The outer link of a press-feeding robot runs from the elbow axis to a parallel wrist axis, 620 mm away. From the elbow reducer's flange face, the reducer (112 mm body, 133 mm flange, sixteen M5 on 123 mm) reaches inward, and its motor sits at +65 mm with a 70 mm pilot and four M6 on 90 mm. At the wrist a 22 mm shaft is pressed in, between cheeks at −32 and +34 mm. A stop wedge on the lower arm, 94 mm from the elbow axis, must be met at both ends of travel. Pads in the wrist, 35 to 53 mm from its axis, must be met when the link slopes 18° up and 93° down. Then it carries 612 N m along its whole length and up to 8.1 kN of tension. The rod that keeps the wrist level takes the counterforce 92 mm to the side of the link's mid-plane, which adds up to 745 N m of sideways bending, also along the whole length. Cables pass along inside. Every gram loads the shoulder. 400 a year.

Low mass decides the material: A356 aluminium, heat treated to T6, with at least 165 MPa yield. The link is a hollow beam with 6 mm walls, tall near the elbow and tapering to the wrist. At the thin end of the hollow it is about 57 × 62 mm. There 612 N m gives about 33 MPa, the sideways 745 N m about 41 and 8.1 kN another 7. In the worst corner they add up to about 81 MPa, half the yield, so stiffness still has backing from strength.

Sand casting suits the volume. One core makes the cable way and is held through two side ports, which later serve the cables; a second core makes the gear chamber. The sides draw from a parting on the mid-plane.

Near the elbow the beam is solid up to 125 mm from the axis, where lugs meet the stop wedge. Two horns, 52 mm wide, stand on the tip for the wrist's pads. The tip is 60 mm wide, 3 mm clear of each cheek. Elbow seat and wrist bore are cut in one set-up, so that the axes stay parallel.

The model, in CadQuery:

```python
"""Forearm. x runs from the elbow axis to the wrist axis, z is up, and y = 0 is the parting; the elbow reducer's flange face lies at y = -1."""

from math import asin, atan2, cos, degrees, dist, pi, radians, sin, tan
import cadquery as cq


class Holes:
    """Like holes in one face. way: where the face looks; level: its place on that axis; spots: the other two coordinates."""

    def __init__(self, way, level, spots, d, depth, kind="drill", through=False, lead=0, pitch=0, point=140):
        self.way, self.level, self.spots = way, level, spots
        self.d, self.depth = d, depth
        self.kind = kind  # drill, tap, ream, bore (H7) or pocket
        self.through = through
        self.lead = lead  # chamfer at the mouth
        self.pitch = pitch  # if the thread isn't coarse
        self.point = point  # of the drill


class Flat:
    """A milled face: the stock over it is taken off inside the outline."""

    def __init__(self, way, level, outline, stock):
        self.way, self.level, self.outline, self.stock = way, level, outline, stock


def polar(r, angle, centre=(0, 0)):
    return centre[0] + r * cos(radians(angle)), centre[1] + r * sin(radians(angle))


def beside(r, angle, left, centre=(0, 0)):
    """The point that lies r along a ray, and this far to the left of it."""
    return polar(left, angle + 90, polar(r, angle, centre))


def ring(r, count, first=0, centre=(0, 0)):
    return [polar(r, first + 360 * k / count, centre) for k in range(count)]


def corners(u, v, centre=(0, 0)):
    return [(centre[0] + a * u, centre[1] + b * v) for a, b in ((1, 1), (-1, 1), (-1, -1), (1, -1))]


def oblong(u0, v0, u1, v1, r):
    """Outlines are belts laid anticlockwise round circles (u, v, radius); a negative radius is a hollow."""
    return [(u0 + r, v0 + r, r), (u1 - r, v0 + r, r), (u1 - r, v1 - r, r), (u0 + r, v1 - r, r)]


def rounded(*points):
    """The outline of an anticlockwise polygon whose corners (u, v, radius) are rounded."""
    circles = []
    for before, (u, v, r), after in zip(points[-1:] + points[:-1], points, points[1:] + points[:1]):
        into, out = atan2(v - before[1], u - before[0]), atan2(after[1] - v, after[0] - u)
        turn = (out - into + pi) % (2 * pi) - pi
        r = r if turn > 0 else -r
        circles.append((*polar(r / cos(turn / 2), degrees(into + turn / 2) + 90, (u, v)), r))
    return circles


def stop_lug(angle, side, points, centre=(0, 0)):
    """The outline of a stop whose face is parallel to a ray, and whose back lies to that side; points: along the ray, back from it, corner radius."""
    return rounded(*[(*beside(r, angle, side * back, centre), corner) for r, back, corner in points][::side])


FOREARM = 620
ELBOW_RANGE = (-70, 100)
CENTRE = [(0, 0)]
DRAFT = 1.5
STOCK = 3
PITCH = {3: 0.5, 4: 0.7, 5: 0.8, 6: 1, 8: 1.25, 10: 1.5, 12: 1.75, 16: 2}
CLEAR = {3: 3.4, 4: 4.5, 5: 5.5, 6: 6.6, 8: 9, 10: 11, 12: 13.5}
ZERO_PIN = 6  # each axis is zeroed with a pin in two H7 holes, one on each side of the joint
WRIST_PAD = (50, 18, 8)
ELBOW_GEAR_OD, ELBOW_GEAR_BODY, ELBOW_GEAR_FLANGE = 133, 112, 38
ELBOW_GEAR_CASE_SPOTS = ring(61.5, 16, 11.25)
ELBOW_MOTOR_PILOT, ELBOW_MOTOR_PCD = 70, 90
ELBOW_FACE = -39
ELBOW_ZERO_R, ELBOW_ZERO_ANGLE = 84, -75
PORT, GUARD, GUARD_PITCH = (62, 28), (92, 40, 4), 78
ELBOW_STOP_ANGLE = 173
ELBOW_WEDGE = 12
ELBOW_OVERRUN = 3
FOREARM_ROWS = [(25, -28, 35, -56, 66), (60, -28, 35, -39, 69), (105, -28, 35, -23, 71), (165, -28, 34, -13, 71), (240, -28, 33, -8, 70), (320, -28, 32, -8, 66),
                (400, -28, 31, -10, 59), (480, -28, 30, -16, 49), (550, -28, 29, -23, 39), (616, -28, 28, -29, 30)]
FOREARM_WALL, FOREARM_EDGE, ELBOW_HUB_R, ELBOW_BACK, TIP_R, TIP_HALF = 6, 10, 74, 38, 32, 30
ELBOW_FLANGE, ELBOW_MOTOR_FACE = ELBOW_FACE + ELBOW_GEAR_FLANGE, 64
FOREARM_PORTS, PORT_FACE = [(190, 30), (455, 19)], 37
FOREARM_CLIP = (530, 2)
BRACKET_ANGLE = 110
BRACKET_SCREWS = 62
BRACKET_PITCH = 24
WRIST_SHAFT_D, ELBOW_CHAMBER, ELBOW_BOSS = 22, 26, 46
ELBOW_FLANGE_FACE = Holes("-Y", ELBOW_FLANGE - STOCK, CENTRE, ELBOW_GEAR_OD + 3, STOCK, "pocket")
ELBOW_BORE = Holes("-Y", ELBOW_FLANGE, CENTRE, ELBOW_GEAR_BODY, 18, "bore", lead=1)
WHEEL_ROOM = Holes("-Y", ELBOW_FLANGE + ELBOW_BORE.depth, CENTRE, ELBOW_GEAR_BODY - 1, ELBOW_CHAMBER - ELBOW_FLANGE - ELBOW_BORE.depth, "pocket")  # clear of the spur wheels' teeth
ELBOW_THROAT = Holes("-Y", ELBOW_CHAMBER, CENTRE, 43, 20, "bore", True)  # the motor's seat is centred on it
ELBOW_TAPS = Holes("-Y", ELBOW_FLANGE, ELBOW_GEAR_CASE_SPOTS, 5, 14, "tap")
FOREARM_ZERO = Holes("-Y", ELBOW_FLANGE - STOCK + 1, [polar(ELBOW_ZERO_R, ELBOW_ZERO_ANGLE)], ZERO_PIN, 24, "ream", True)
FOLDED_RAY, OPEN_RAY = (ELBOW_STOP_ANGLE + 90 - limit - s * (ELBOW_OVERRUN + ELBOW_WEDGE) for limit, s in zip(ELBOW_RANGE, (-1, 1)))  # the faces that meet the elbow stop
FOLDED_NOTCH = stop_lug(FOLDED_RAY, -1, [(40, -4, 3), (112, -4, 3), (112, 50, 3), (40, 50, 3)])
FOLDED_LUG = stop_lug(FOLDED_RAY, 1, [(60, 0, 2), (116, 0, 10), (150, 30, 2), (60, 30, 2)])
OPEN_LUG = stop_lug(OPEN_RAY, -1, [(79, 0, 1), (110, 0, 2), (110, 14, 6), (72, 38, 4)])
OPEN_ROOT = stop_lug(OPEN_RAY, -1, [(60, 1, 2), (100, 1, 2), (100, 18, 2), (45, 52, 2)])
ELBOW_LUGS, FOREARM_SOLID = (-27, 28), 125  # the lugs' sides; the cable way begins beyond them
SLOPE_STOPS = (-93, 18)
WRIST_PAD_ANGLES = (0, -60)
HORN, HORN_WIDE = [(0, 0, 1), (53, 0, 1.5), (53, 12, 4), (5, 30, 1)], WRIST_PAD[0] + 2
TIP_FACES = [Flat(way, s * TIP_HALF, [(FOREARM, 0, TIP_R + 4)], STOCK) for way, s in (("-Y", -1), ("+Y", 1))]
TIP_BORE = Holes("-Y", -TIP_HALF, [(FOREARM, 0)], WRIST_SHAFT_D, 2 * TIP_HALF, "ream", True, lead=1)
ELBOW_MOTOR_PAD = Flat("+Y", ELBOW_MOTOR_FACE, [(0, 0, 58)], STOCK)
ELBOW_PILOT = Holes("+Y", ELBOW_MOTOR_FACE, CENTRE, ELBOW_MOTOR_PILOT, 4, "bore", lead=0.5)
ELBOW_SEAL_SEAT = Holes("+Y", ELBOW_MOTOR_FACE - 4, CENTRE, 47, 14, "bore", lead=1)
ELBOW_MOTOR_TAPS = Holes("+Y", ELBOW_MOTOR_FACE, ring(ELBOW_MOTOR_PCD / 2, 4, 45), 6, 14, "tap")
ELBOW_GREASE = Holes("+Y", ELBOW_BOSS, ring(47.5, 2, 90), 10, ELBOW_BOSS - ELBOW_CHAMBER, "tap", True, pitch=1)
TIE_LUG = Holes("+Y", 15, [(525, -26)], CLEAR[5], 30, through=True)  # takes a cable tie, and a clamping screw while it is milled
PORT_FACES = [Flat("+Y", PORT_FACE, [(x - 36, z, 26), (x + 36, z, 26)], STOCK) for x, z in FOREARM_PORTS]
PORT_TAPS = Holes("+Y", PORT_FACE, [p for port in FOREARM_PORTS for p in ring(GUARD_PITCH / 2, 2, 0, port)], 4, 14, "tap", True)
FOREARM_CLIP_TAP = Holes("+Y", PORT_FACE + 6, [FOREARM_CLIP], 5, 11, "tap")
BRACKET_TAPS = Holes("+Y", ELBOW_BACK, [polar(BRACKET_PITCH / 2, BRACKET_ANGLE + s * 90, polar(BRACKET_SCREWS, BRACKET_ANGLE)) for s in (-1, 1)], 5, 11, "tap")


def outward(way):
    return 1 if way[0] == "+" else -1


def belt(outline, grow=0):
    """The arcs of an outline as (start, middle, end); straight lines join them."""
    circles = [(u, v, r + grow) for u, v, r in outline]
    normals = [degrees(atan2(b[1] - a[1], b[0] - a[0]) + asin((a[2] - b[2]) / dist(a[:2], b[:2]))) - 90 for a, b in zip(circles, circles[1:] + circles[:1])]
    arcs = []
    for (u, v, r), first, last in zip(circles, normals[-1:] + normals[:-1], normals):
        sweep = (last - first) % 360 if r > 0 else -((first - last) % 360)
        arcs.append([polar(r, first + f * sweep, (u, v)) for f in (0, 0.5, 1)])
    return arcs


def rim(outline, plane, level, grow=0):
    """An outline drawn on XZ at this y, or on YZ at this x."""
    sketch = cq.Workplane(plane, origin=(0, level, 0) if plane == "XZ" else (level, 0, 0))
    if len(outline) == 1:
        u, v, r = outline[0]
        return sketch.moveTo(u, v).circle(r + grow)
    arcs = belt(outline, grow)
    sketch = sketch.moveTo(*arcs[0][0]).threePointArc(*arcs[0][1:])
    for start, middle, end in arcs[1:]:
        sketch = sketch.lineTo(*start).threePointArc(middle, end)
    return sketch.close()


def prism(outline, start, end):
    return rim(outline, "XZ", start).extrude(start - end)


def drafted(outline, start, end, draft=DRAFT, grow=0):
    """An outline drawn along y from start to end with foundry draft."""
    far = grow - abs(end - start) * tan(radians(draft))
    return cq.Workplane(obj=cq.Solid.makeLoft([rim(outline, "XZ", start, grow).val(), rim(outline, "XZ", end, far).val()], True))


def parted(outline, low, parting, high):
    """The same to both sides of a parting."""
    return drafted(outline, parting, low).union(drafted(outline, parting, high))


def slot(length, width, centre=(0, 0)):
    return [(centre[0] + s * (length - width) / 2, centre[1], width / 2) for s in (-1, 1)]


def pilot(holes):
    """Diameter and depth of what is drilled before a tap."""
    pitch = holes.pitch or PITCH[holes.d]
    return round(holes.d - pitch + 0.01, 1), holes.depth + 2 * pitch


def hole_profile(holes):
    """(radius, depth) down one hole, from its mouth to its axis."""
    r = holes.d / 2
    points = [(r + holes.lead, 0), (r, holes.lead)] if holes.lead else [(r, 0)]
    points.append((r, holes.depth))
    if holes.through or holes.kind in ("bore", "pocket"):
        return points + [(0, holes.depth)]
    if holes.kind == "tap":
        d, depth = pilot(holes)
        points += [(d / 2, holes.depth), (d / 2, depth)]
    return points + [(0, points[-1][1] + points[-1][0] / tan(radians(holes.point / 2)))]


def machined(*features):
    """What the cutters take out for these holes and faces."""
    cuts = []
    for f in features:
        if isinstance(f, Flat):
            cuts.append(prism(f.outline, f.level, f.level + outward(f.way) * (f.stock + 0.5)).val())
        else:
            profile = [(0, 0), *((r, -outward(f.way) * depth) for r, depth in hole_profile(f))]
            cutter = cq.Workplane("XY").polyline(profile).close().revolve(360, (0, 0, 0), (0, 1, 0))
            cuts += [cutter.translate((x, f.level, z)).val() for x, z in f.spots]
    return cq.Workplane("XY").newObject(cuts)


def forearm_beam(rows, wall=0):
    """A loft through flat-sided sections, drafted from the parting at y = 0."""
    slope, r, sections = tan(radians(2)), FOREARM_EDGE - wall * 0.8, []
    for x, near, far, low, high in rows:
        near, far, low, high = near + wall, far - wall, low + wall, high - wall
        outline = rounded((near, low - near * slope, r), (0, low, 60), (far, low + far * slope, r), (far, high - far * slope, r), (0, high, 60), (near, high + near * slope, r))
        sections.append(rim(outline, "YZ", x).val())
    return cq.Workplane(obj=cq.Solid.makeLoft(sections))


# The cable way with its two ports, and the elbow's gear chamber
way = forearm_beam(FOREARM_ROWS[2:-1], FOREARM_WALL).cut(cq.Workplane("YZ", origin=(FOREARM_SOLID, 0, 0)).rect(300, 300).extrude(-100))
for port in FOREARM_PORTS:
    way = way.union(drafted(slot(*PORT, port), 15, PORT_FACE + STOCK + 1, grow=0.6))
chamber = prism([(0, 0, ELBOW_GEAR_BODY / 2 - STOCK)], ELBOW_FLANGE - STOCK - 1, ELBOW_CHAMBER - STOCK).union(
    prism([(0, 0, 20)], 0, ELBOW_MOTOR_FACE + STOCK + 1))

forearm = forearm_beam(FOREARM_ROWS)
forearm = forearm.union(parted([(*TIE_LUG.spots[0], 6), *oblong(516, -22, 534, 48, 3)[1:], (519, -19, 3)], -TIE_LUG.level, 0, TIE_LUG.level))  # lugs for a dress kit
for pad, slope, side in zip(WRIST_PAD_ANGLES, SLOPE_STOPS, (1, -1)):
    forearm = forearm.union(parted(stop_lug(pad - slope, side, HORN, (FOREARM, 0)), -HORN_WIDE / 2, 0, HORN_WIDE / 2))
forearm = (
    forearm
    .cut(drafted(FOLDED_NOTCH, -30, ELBOW_FLANGE - STOCK))
    .union(drafted(FOLDED_LUG, 0, ELBOW_LUGS[0]))
    .cut(drafted([(-20, -90, 60), (0, 0, 88), (-20, 100, 60)], -30, ELBOW_FLANGE - STOCK, draft=33))  # scoop round the reducer
    .union(parted(OPEN_LUG, ELBOW_LUGS[0], 0, ELBOW_LUGS[1]))
    .union(parted(OPEN_ROOT, ELBOW_FLANGE - STOCK, 0, ELBOW_LUGS[1]))
    .union(drafted([(0, 0, ELBOW_HUB_R)], 0, ELBOW_FLANGE - STOCK))
    .union(drafted([(0, 0, ELBOW_HUB_R)], 0, ELBOW_BACK).faces(">Y").edges().fillet(3))
    .union(parted([(*polar(r, ELBOW_ZERO_ANGLE), 9) for r in (66, ELBOW_ZERO_R)], FOREARM_ZERO.level, 0, FOREARM_ZERO.level + FOREARM_ZERO.depth))  # ear for the zeroing pin
    .union(drafted([(0, 0, 56)], 0, ELBOW_BOSS))
    .union(drafted([(*p, 11) for p in corners(31, 31)], 0, ELBOW_MOTOR_FACE + STOCK))
    .union(parted([(FOREARM, 0, TIP_R)], -TIP_HALF - STOCK, 0, TIP_HALF + STOCK))
)
for port in FOREARM_PORTS:
    forearm = forearm.union(drafted(slot(GUARD[0] + 2, GUARD[1] + 2, port), 20, PORT_FACE + STOCK))
forearm = forearm.union(drafted([(*FOREARM_CLIP, 10)], 20, FOREARM_CLIP_TAP.level).faces(">Y").edges().fillet(1))

result = (
    forearm
    .cut(way)
    .cut(chamber)
    .cut(machined(ELBOW_FLANGE_FACE, ELBOW_MOTOR_PAD, *TIP_FACES, *PORT_FACES))
    .cut(machined(ELBOW_BORE, WHEEL_ROOM, ELBOW_THROAT, ELBOW_PILOT, ELBOW_SEAL_SEAT, TIP_BORE, FOREARM_ZERO))
    .cut(machined(ELBOW_TAPS, ELBOW_MOTOR_TAPS, ELBOW_GREASE, TIE_LUG, PORT_TAPS, FOREARM_CLIP_TAP, BRACKET_TAPS))
)
```
